We need a bush that carries torque from a gear motor's shaft into a slipping clutch in a rover's wheel.

The shaft is 6 mm in diameter and stands 15 mm out of the motor's face; the first 4 mm are inside a fixed wall. Its key is 2 mm wide and 10 long, ends 0.5 short of the shaft's tip and stands 0.8 above the shaft.

Round the bush lies the driven arm, with a 16 mm bore. Between them goes a bought tolerance ring, 6 mm wide, which needs a seat 0.75 mm below the arm's bore and slips at 4.3 to 4.8 N m. The bush must keep the arm central when the ring slips. It is greased and shut off from dust. Four a year.

At 4.8 N m the key pushes with 4.8/0.003 = 1600 N. On a flank 0.8 x 10 mm that is 200 MPa, so the bush is 42CrMo4, turned and then broached for the keyway.

It is 10.5 mm long: the shaft's 15, less the 4 mm wall and 0.5 of running clearance. The whole key is then inside it.

The outside is 15.95 mm, 0.05 less than the arm's bore. A groove 6.1 mm wide, with its floor at 14.5 mm diameter, takes the tolerance ring. It leaves a land of 2.2 mm at each end, and these two lands guide the arm when the clutch slips. The keyway runs the full length and reaches 4 mm from the axis, so 3.25 mm of steel remains under the groove. The surface is blackened.

CAD program (build123d, mm):

```python
"""Wheel bush."""

import math
from build123d import *

EDGE = 0.3
SHAFT_D = 6
KEY_W = 2
KEYWAY_R = 4
WHEEL_CLUTCH = (16, 6, 18)  # bore, width, waves: 18 x 230 N x 0.15 x 7.25 mm = 4.5 N m; band 4.3 to 4.8, peak 4.2, gearbox 5.3
STEER_CLUTCH = (12, 14, 13)  # 13 x 680 N x 0.15 x 5.25 mm = 7 N m; band 6.5 to 7.5, peak 6.2, gearbox 8
CLUTCH_GROOVE = 0.75
BUSH_PLAY, GROOVE_PLAY = 0.05, 0.1  # the bush's lands guide it in the bore
WHEEL_BUSH_L = 10.5
WHEEL_BUSH_LAND = 2.2
STEER_BUSH_L = 17.5
WHEEL_BUSH, STEER_BUSH = (([(bore - BUSH_PLAY, 0, EDGE), (bore - BUSH_PLAY, length, EDGE)], [(SHAFT_D, 0, EDGE), (SHAFT_D, length, EDGE)])
                          for bore, length in ((WHEEL_CLUTCH[0], WHEEL_BUSH_L), (STEER_CLUTCH[0], STEER_BUSH_L)))


def chamfered(section):
    """The outside and the inside of a turned section as (radius, z), with their chamfers cut."""
    outside, inside = section
    loop = [(d / 2, z, *c) for d, z, *c in outside + inside[::-1]]
    cut = []
    for k, (r, z, *c) in enumerate(loop):
        near = (loop[k - 1], loop[(k + 1) % len(loop)])
        cut.append([(r + (p[0] - r) * c[0] / math.dist(p[:2], (r, z)), z + (p[1] - z) * c[0] / math.dist(p[:2], (r, z))) for p in near] if c else [(r, z)])
    return sum(cut[:len(outside)], []), sum(cut[len(outside):], [])[::-1]


def half_section(section):
    outside, inside = chamfered(section)
    return Face(Wire.make_polygon([(r, 0, z) for r, z in outside + inside[::-1]]))


def annulus(outside, inside, z=0):
    return Face(Wire.make_circle(outside / 2, Plane.XY.offset(z)), [Wire.make_circle(inside / 2, Plane.XY.offset(z))])


section = WHEEL_BUSH
clutch = WHEEL_CLUTCH
land = WHEEL_BUSH_LAND

(bore, width, _), length = clutch, section[0][-1][1]
with BuildPart() as bush:
    revolve(half_section(section), Axis.Z)
    extrude(annulus(bore, bore - 2 * CLUTCH_GROOVE, land), width + GROOVE_PLAY, mode=Mode.SUBTRACT)  # the tolerance ring's groove
    Box(KEYWAY_R, KEY_W, length, align=(Align.MIN, Align.CENTER, Align.MIN), mode=Mode.SUBTRACT)  # DIN 6885 keyway

result = bush.part
```
